This shaft charges a circuit breaker's closing spring and then closes the contacts. It turns one way only, one turn per operation, for 10,000 operations. Build rate: 4,000 a year.

Positions in mm from the left frame plate's inner face:

- Needle bearings without inner rings, for a 16 shaft: -8.9 to 2.9 and 95.1 to 106.9. Their housings' flanges, bore 22, face each other at 3 and 95, and locate the shaft endways.
- Two cams and a stop disc, 5.8 thick, centred at 20.5, 56 and 91.5; bores 20 with two flats 17 apart. Loose sleeves space them.
- Handle lever's bush, bore 16: 107.2 to 119.2.
- Two ratchet wheels, 5.8 thick, from 119.5 and 137.8; bores 16 with flats 13 apart, in line with the cams'. A pressed sleeve, bore 15.91, fills the space between.
- End bush, bore 12: 143.9 to 151.9.

The first cam takes up to 2,920 N from the spring. The second takes about 800 N while it holds the contacts closed and the spring is charged again. Torque is 11 N m while charging and 13.6 while closing.

Everything on this shaft except the left bearing is threaded on from the right, so the diameters fall that way: a 24 mm collar, the cams' seat just under 20, then 16, and 12 at the end. The collar stops the first cam; the right bearing's flange keeps the stack on.

The needles run directly on the shaft. It is therefore turned from 16MnCr5, case hardened, and ground to 15.99 at both journals. Beyond the right journal it is 15.94, so that the bearing slides over freely.

Pairs of milled flats, 16.94 and 12.94 across, drive cams and ratchets. They need no keys, and as both pairs are parallel they fix the cams' timing to the ratchets, though a cam or wheel could still be put on half a turn out.

With bearings 104 apart and the first cam 23.5 from the left one, the bending moment is 2,920 x 23.5 x 80.5/104 = 53 N m. The second cam, 45 from the right bearing, presses the same way and adds 800 x 45/104 x 23.5 = 8, so it is 61 N m in all. Across the flats that gives about 86 MPa, modest for a load that turns round the shaft.

The left shoulder leaves 0.2 at its flange. The right one can't do the same: it is 19.94 across and the flange's bore is 22, so at 94.8 it would miss the flange and run on the needle bearing's thin cup, 0.3 away. The cams' seat therefore ends at 94.3, with the right journal ground up to it; the stop disc keeps 5.7 of its 5.8 on the flats. The second ratchet wheel meets the end bush after 0.3, or the stop disc meets the flange after 0.6, and the cup, 0.8 away, stays clear. Overall length is 160.7.

The part in CadQuery (millimetres):

```python
"""Camshaft. z runs to the right, from 56 right of the left frame plate's inner face. Two flats key the cams, two more the ratchets."""

import cadquery as cq


def row(count, pitch, middle=0):
    return [middle + (k - (count - 1) / 2) * pitch for k in range(count)]


def grown(span, by):
    return (span[0] - by, span[1] + by)


SIDES = (-1, 1)
PLAY = 0.2  # between plates that turn side by side
FIT = 0.06
LEAD_IN = 0.4  # on a shoulder that pieces are pushed over
GROUND_OFF = 0.2  # off the thickness of a hardened plate that is ground flat
JOURNAL_D = 16
FRAME_X = (-56, 42)  # between the plates of the mechanism
PLATE_T = 4
BUSH_FLANGE = 3
BUSH_L = 12
CAM_JOURNAL = 15.99
CAM_T = 6 - GROUND_OFF
CAM_PITCH, CAM_SEAT, RATCHET_SEAT, CAM_END_D = 35.5, (20, 17), (16, 13), 12  # seats: diameter, across flats
CAMS_X = row(3, CAM_PITCH)  # charging cam, drive cam, stop disc
COLLAR_D = 24
PAWL_GAP = 3.3
HANDLE_X = FRAME_X[1] + 2 * (BUSH_L - BUSH_FLANGE) + PLAY - PLATE_T  # left face of the handle lever
RATCHET_A = HANDLE_X + PLATE_T + PAWL_GAP
MOTOR_LEVER_X = RATCHET_A + CAM_T + PLAY + BUSH_L - BUSH_FLANGE - PLATE_T
RATCHET_B = MOTOR_LEVER_X + PLATE_T + PAWL_GAP
CAM_SHOULDERS = grown(FRAME_X, -BUSH_FLANGE - PLAY)
CAM_SEAT_END = CAM_SHOULDERS[1] - 0.5  # it is smaller than the right flange's bore, which can't stop it, and must stay clear of the bearing's cup
CAM_FLATS = [((CAMS_X[0] - CAM_T / 2, CAM_SEAT_END), CAM_SEAT), ((RATCHET_A, RATCHET_B + CAM_T), RATCHET_SEAT)]
MOTOR_PLATE_X = RATCHET_B + CAM_T + PAWL_GAP
MOTOR_X = MOTOR_PLATE_X + PLATE_T


def steps(start, *lengths, lead=0.4, lead_ins=()):
    """The profile of a turned shaft from z = start: (diameter, z at its end) for each step, chamfered at its ends and at the shoulders named."""
    profile = []
    for diameter, end in lengths:
        r = diameter / 2
        if start in lead_ins:
            before, _ = profile.pop()
            profile += [(before, start - LEAD_IN), (before - LEAD_IN, start)]
        profile += [(r, start), (r, end)]
        start = end
    (r0, z0), (r1, z1) = profile[0], profile[-1]
    return [(0, z0), (r0 - lead, z0), (r0, z0 + lead), *profile[1:-1], (r1, z1 - lead), (r1 - lead, z1), (0, z1)]


(left, right), ((cams, _), (ratchets, _)) = CAM_SHOULDERS, CAM_FLATS
journal = JOURNAL_D - FIT
lengths = [(CAM_JOURNAL, left), (COLLAR_D, cams[0]), (CAM_SEAT[0] - FIT, CAM_SEAT_END), (CAM_JOURNAL, right + BUSH_L), (journal, ratchets[1]), (CAM_END_D - FIT, MOTOR_X + 1)]
shaft = (
    cq.Workplane("XZ")
    .polyline(steps(left - BUSH_L, *lengths, lead_ins=(CAM_SEAT_END, ratchets[1])))
    .close()
    .revolve(360, (0, 0), (0, 1))
)
for (start, end), (diameter, across) in CAM_FLATS:
    flat = (across - FIT) / 2
    shaft = shaft.cut(
        cq.Workplane("XY", origin=(0, 0, start))
        .pushPoints([(s * (flat + diameter) / 2, 0) for s in SIDES])
        .rect(diameter - flat, diameter)
        .extrude(end - start)
    )

result = shaft
```
